A probe slides up and down a post, pushed and pulled by a thin line inside a flexible sheath. The sheath has to be anchored at the post's top.

Datum: the post's axis, at the underside of this part; z up.

- Post: 9.96 across, knurled at its top end, reaching up to z = 10, with a flat at x = -4.4 facing the line.
- Line: 1.6 across, parallel to the post at x = -8.
- Sheath: 3.2 across. Its last 7.6 mm are threaded No. 5-44 (3.175 x 0.577), and it arches away freely above.
- Load: 6 N along the line, both ways.
- The slider, 19 across, comes up to z = -2 and may strike the underside.
- The probe, 3 across with a thin sleeve, rises past at x = 14.
- Open samples stand below; acid fumes.
- 500 units yearly.

Two parallel holes 8 mm apart, one for the post and one for the sheath, decide the shape. It is an 18 mm round, 13 mm high, set 2 mm off the post's axis towards the line. That leaves about 1.4 mm of wall on either side of the sheath's thread and 5 mm to the probe.

Acetal is milled here, because the post's seat lies off centre. It cuts a clean fine thread and leaves no bare metal over the samples. It also gives the slider a soft stop. Its weak spot is the fumes: strong mineral acids attack acetal, so the cap must be looked over regularly, and replaced once it turns chalky or cracks.

The post's bore is 9.9 mm, 0.06 under the post, so the cap presses on and the knurl bites. The sheath screws in 7 mm deep below a plain mouth of 3 mm, which keeps the arch's bending off the thread. Only a 1.8 mm hole goes on through for the line.

CAD program (CadQuery, mm):

```python
"""Post cap. Origin: the post's axis on its underside."""

import cadquery as cq

IN = 25.4
LEAD_IN, EDGE_BREAK = 0.5, 0.3
LINE_X = -8
LINE_HOLE = 1.8
SHEATH_D = 3.2
SHEATH_THREAD, SHEATH_CORE = (IN / 8, IN / 44), 2.6  # No. 5-44 UNF holds the sheath both ways, with 24 N against the drive's 6
SHEATH_COLLAR = 3
SHEATH_TAP = 11
SHEATH_DRILL = 12
POST_CAP_D, POST_CAP_H, POST_CAP_OFF, POST_CAP_BORE, POST_CAP_SEAT = 18, 13, -2, 9.9, 10


def sheath_seat(part, mouth, through):
    """The seat in the part into which the sheath is screwed, and the line's way beyond it"""
    for d, depth in ((SHEATH_D, SHEATH_COLLAR), (SHEATH_THREAD[0], SHEATH_TAP), (SHEATH_CORE, SHEATH_DRILL), (LINE_HOLE, through)):
        part = part.cut(cq.Workplane("XY", origin=mouth).circle(d / 2).extrude(-depth))
    return part


cap = (
    cq.Workplane("XY", origin=(POST_CAP_OFF, 0, 0))
    .circle(POST_CAP_D / 2)
    .extrude(POST_CAP_H)
    .edges("%CIRCLE")
    .chamfer(LEAD_IN)
)
cap = cap.cut(cq.Workplane("XY").circle(POST_CAP_BORE / 2).extrude(POST_CAP_SEAT))  # 0.06 under the post, before its knurl
cap = cap.faces("<Z").edges(cq.selectors.RadiusNthSelector(0)).chamfer(EDGE_BREAK)
cap = sheath_seat(cap, (LINE_X, 0, POST_CAP_H), POST_CAP_H)

result = cap
```
